- Holds the stepper motor that drives a sliding tray by a toothed belt.
- Datum: the floor of a well in a plastic base, directly under the shaft, in the belt's middle plane.
- Motor: NEMA 17, 42 mm square, pilot 22, M3 threads on a 31 square. Shaft level, 26 above the floor; motor face 11.9 from the belt's plane.
- Pulley: 16.2 over its flanges, with a hub reaching 11.5 past the belt's plane, away from the motor.
- The well runs from 24 on the hub's side to 54 on the motor's side, and 27 each way along the belt. M4 threads in its floor lie 12 from the belt's plane on the hub's side, 16 each way along the belt.
- Belt pull, with pretension: 80 N at most.
- Drips are possible. 150 a year.

The belt pulls along the upright face, 11 mm beside it, so the sheet is loaded mainly edgewise; the bolted motor stiffens it against the twist. One fold in 1.9 mm 5052 aluminium is enough.

The pull of 80 N acts 26 mm above the floor, and the foot screws are 32 mm apart, so the lifting force is 80 x 26 / 32 = 65 N at one screw. An M4 thread in plastic bears that.

The foot points away from the motor, under the pulley. The screws lie 16 mm to each side of the shaft, so a key reaches them past the 16.2 mm pulley with the motor fitted.

The bracket is 46 mm wide in a 54 mm well, and 47 mm high, level with the motor's top. A 22.3 mm hole centres the motor's pilot, and four 3.4 mm holes take its screws. The lower two stay nearly 5 mm above the bend, so the fold doesn't distort them. It is laser-cut, folded and anodised.

The model, in CadQuery:

```python
"""Motor bracket."""

import cadquery as cq

BRACKET_T = 1.9
CLEAR = {3: 3.4, 4: 4.5, 5: 5.5}
BASE_Z = 36
MOTOR_WELL_DEPTH = 10
BELT_Z = 52
TRAY_MOTOR_Y = 231
MOTOR_BRACKET_X = 10
BRACKET_SCREW_X = -12
MOTOR_BRACKET_SCREWS = [(BRACKET_SCREW_X, TRAY_MOTOR_Y + y) for y in (-16, 16)]
NEMA17 = 42
NEMA17_BOLTS = 31
NEMA17_PILOT = 22


def angle_bracket(face_x, width, height, t=BRACKET_T, r=2):
    """A bent sheet with inner bend radius r, centred on y."""
    start_x = BRACKET_SCREW_X - 8
    return (
        cq.Workplane("XZ")
        .moveTo(start_x, 0)
        .lineTo(face_x - r, 0)
        .tangentArcPoint((face_x + t, t + r), relative=False)
        .lineTo(face_x + t, height)
        .lineTo(face_x, height)
        .lineTo(face_x, t + r)
        .tangentArcPoint((face_x - r, t), relative=False)
        .lineTo(start_x, t)
        .close()
        .extrude(width / 2, both=True)
    )


axis = BELT_Z - BASE_Z + MOTOR_WELL_DEPTH
bracket = (
    angle_bracket(MOTOR_BRACKET_X, 46, axis + NEMA17 / 2)
    .copyWorkplane(cq.Workplane("YZ", origin=(MOTOR_BRACKET_X, 0, axis)))
    .circle((NEMA17_PILOT + 0.3) / 2)
    .cutBlind(BRACKET_T)
    .rarray(NEMA17_BOLTS, NEMA17_BOLTS, 2, 2)
    .circle(CLEAR[3] / 2)
    .cutBlind(BRACKET_T)
    .copyWorkplane(cq.Workplane("XY"))
    .pushPoints([(x, y - TRAY_MOTOR_Y) for x, y in MOTOR_BRACKET_SCREWS])
    .circle(CLEAR[4] / 2)
    .cutBlind(BRACKET_T)
)

result = bracket
```
